This bolt is the hinge of a pair of cloth shears. Depths are from the underside of its head.

- 0 to 2.5 mm: thumb blade, 6.00 mm bore, fast to the bolt.
- 2.5 to 7.5 mm: thrust washer, 6.00 mm bore, also fast.
- 7.5 to 10 mm: finger blade, 6.00 mm bore. It turns and rocks slightly, with up to 550 N sideways. Wear and scatter may bring its outer face up to 0.45 mm nearer the head.
- 10 to 11 mm: a washer with a 4.65 mm square hole. It must not turn on the bolt, and must always press on the finger blade.
- Above it: a disc spring, 6.2 mm bore, to be centred.
- Nut: M4 x 0.5, from 12.2 to 14.9 mm, with a 6.5 mm pocket below its thread. The bolt must be held while the nut is set.
- Cloth slides over the head, which may stand 3 mm high.
- Damp air; 50,000 a year.

Everything follows from which pieces turn. The seat is 6.02 mm, a 0.02 mm press fit, and 6.5 mm long, so it grips the thumb blade and 4 mm of the thrust washer. The journal is 5.97 mm; its 0.03 mm of play lets the finger blade turn and rock.

The journal ends at 9.5 mm, 0.5 mm inside that blade. With 0.45 mm of wear and scatter the square-holed washer still reaches the blade, not the shoulder. That leaves 2 mm of full journal: 550 / (5.97 × 2) = 46 MPa. Stainless 420 at 48 HRC bears that and resists damp.

A 4.5 mm square runs on to 11.5 mm. It drives the washer, and its corners, still on the 5.97 mm circle, centre the spring.

The blank is headed from wire, with a 12 mm domed head 2 mm high. A round groove under the head clears the grinding wheel. A 0.8 mm slot in the threaded end takes a screwdriver.

The part in CadQuery (millimetres):

```python
"""Pivot bolt, drawn head up: z = 0 is the underside of the head, and depths run toward -z."""

import math

import cadquery as cq

STRIP = 2.5
GAP = 5  # between the two plates
FACE = GAP / 2 + STRIP  # outer face of a plate
BORE = 6
HEAD_D, HEAD_RIM, HEAD_H, HEAD_R = 12, 1, 2, 0.4
UNDERCUT_R = 0.5  # rounds the corner under the head and clears the wheel
SEAT_D, SEAT_L = BORE + 0.02, 6.5  # pressed into thumb blade and thrust washer, so that head and washer brace it
JOURNAL_D = BORE - 0.03  # hard and ground: it carries the finger blade
TAKE_UP = 0.5  # the journal's shoulder lies so far inside that blade, so that the keyed washer never seats on it
KEYED_T = 1
SPIGOT_H = 0.5  # the square stands out of the keyed washer, and its ground corners centre the cup spring's bore
SQUARE, SQUARE_FROM, SQUARE_TO = 4.5, 2 * FACE - TAKE_UP, 2 * FACE + KEYED_T + SPIGOT_H  # drives the keyed washer
NUT_H = 3.9
THREAD_D = 4
BOLT_L = 2 * FACE + KEYED_T + NUT_H  # it ends flush with the nut
SLOT_W, SLOT_DEPTH = 0.8, 1  # a screwdriver holds the bolt while the nut is set
CHAMFER = 0.4

# the head's crown is a sphere, level at the axis and down to the rim
CROWN_H = HEAD_H - HEAD_RIM
CROWN_R = ((HEAD_D / 2) ** 2 + CROWN_H**2) / (2 * CROWN_H)
CROWN_MID = (HEAD_D / 4, HEAD_H - CROWN_R + math.sqrt(CROWN_R**2 - (HEAD_D / 4) ** 2))

bolt = (
    cq.Workplane("XZ")
    .moveTo(0, -BOLT_L)
    .lineTo(THREAD_D / 2 - CHAMFER, -BOLT_L)
    .lineTo(THREAD_D / 2, CHAMFER - BOLT_L)
    .lineTo(THREAD_D / 2, -SQUARE_TO)
    .lineTo(JOURNAL_D / 2, -SQUARE_TO)
    .lineTo(JOURNAL_D / 2, -SEAT_L - CHAMFER)
    .lineTo(SEAT_D / 2, -SEAT_L)
    .lineTo(SEAT_D / 2, 0)
    .threePointArc((SEAT_D / 2 + UNDERCUT_R, UNDERCUT_R), (SEAT_D / 2 + 2 * UNDERCUT_R, 0))
    .lineTo(HEAD_D / 2, 0)
    .lineTo(HEAD_D / 2, HEAD_RIM)
    .threePointArc(CROWN_MID, (0, HEAD_H))
    .close()
    .revolve(360, (0, 0, 0), (0, 1, 0))
    .edges("%CIRCLE")
    .filter(lambda e: abs(e.radius() - HEAD_D / 2) < 1e-4)
    .fillet(HEAD_R)
)

around_square = (
    cq.Workplane("XY", origin=(0, 0, -SQUARE_FROM))
    .circle(BORE)
    .rect(SQUARE, SQUARE)
    .extrude(SQUARE_FROM - SQUARE_TO)
)
slot = cq.Workplane("XY", origin=(0, 0, -BOLT_L)).box(THREAD_D, SLOT_W, 2 * SLOT_DEPTH)

result = bolt.cut(around_square).cut(slot)
```
